This part joins a pump's glass piston to the M3 screw that sets its height. Heights are from the piston's top.

- Piston: 14.19 mm in diameter, with a groove round it. The groove's floor, 13.49 mm across, lies between −3.5 and −5.2, with sloped sides.
- Screw: stainless M3 x 0.5, on the axis, its lower end at +1. It hangs in a boss above, whose face is at +9.3 and comes up to 1 mm nearer when the pump is calibrated. The piston has to turn with the screw.
- Below, a fixed ring has its top at −6.9 when the piston is down.

The joint must be made without glue, since the glass gets replaced. A blocked stroke pushes with 60 N; suction can pull with 16 N at most. Surroundings: acid vapour, and steam at 121 °C. One per pump, 20,000 pumps a year.

The glass can't take a thread, but its groove can take a snap. The holder is a cup with an inner bead that drops 0.35 mm into the groove all round and carries the 16 N of suction. The push of 60 N goes through the cup's 2 mm floor onto the piston's flat top, so the bead never sees it.

PP is soft enough for the bead to be stripped off a plain core, and to spread over the glass; it also stands vapour and steam. The wall is about 1.5 mm, for an outside of 17.6 mm.

A boss 7 mm across rises to +8 and leaves 1.3 mm under the neighbour's, enough for the 1 mm of calibration. Its hole tapers from 2.5 to 2.4 mm, so the M3 screw forms its own tight thread, about 7 mm long, and takes the freely turning piston with it. At 60 N that thread sees about 1.9 MPa on its flanks. The rim ends at −6.1, clear of the ring below.

CAD program (build123d, mm):

```python
"""Piston holder. A cup whose bead snaps into the piston's groove; it hangs on the calibration screw. The piston's top is at z = 152.5."""

from build123d import *

WALL = 2
BORE = 14.2
PISTON_GAP = 0.01
SCREW_D = 3
BOSS_D = 7
HOLDER_D, HOLDER_LOW, HOLDER_TOP = 17.6, 146.4, 160.5
PISTON_R, PISTON_TOP, GROOVE_H, GROOVE_DEPTH = (BORE - PISTON_GAP) / 2, 152.5, 148.5, 0.35


def upright(reach=0):
    """Sketch plane (radius, height) about an upright axis."""
    return Plane.XZ.offset(reach)


def sketch(plane, *corners):
    """A face through corners (u, v), or (u, v, radius) where they are rounded."""
    with BuildSketch(plane) as face:
        Polygon(*[c[:2] for c in corners], align=None)
        for u, v, radius in (c for c in corners if len(c) == 3):
            fillet(face.vertices().sort_by_distance((u, v, 0))[0], radius)
    return face.sketch


def spin(*corners, on=upright(), mode=Mode.ADD):
    """Revolves a half section."""
    return revolve(sketch(on, *corners), Axis(on.origin, on.y_dir), mode=mode)


r, bead, floor = HOLDER_D / 2, PISTON_R - GROOVE_DEPTH, PISTON_TOP + WALL
with BuildPart() as p:
    spin((PISTON_R + 0.2, HOLDER_LOW), (r, HOLDER_LOW), (r - 0.15, floor, 1), (BOSS_D / 2 + 0.1, floor, 1), (BOSS_D / 2, HOLDER_TOP), (0.42 * SCREW_D, HOLDER_TOP),
         (0.4 * SCREW_D, PISTON_TOP), (PISTON_R - 0.02, PISTON_TOP), (PISTON_R + 0.04, GROOVE_H + 1.06), (bead, GROOVE_H + 0.5), (bead, GROOVE_H - 0.4))

result = p.part
```
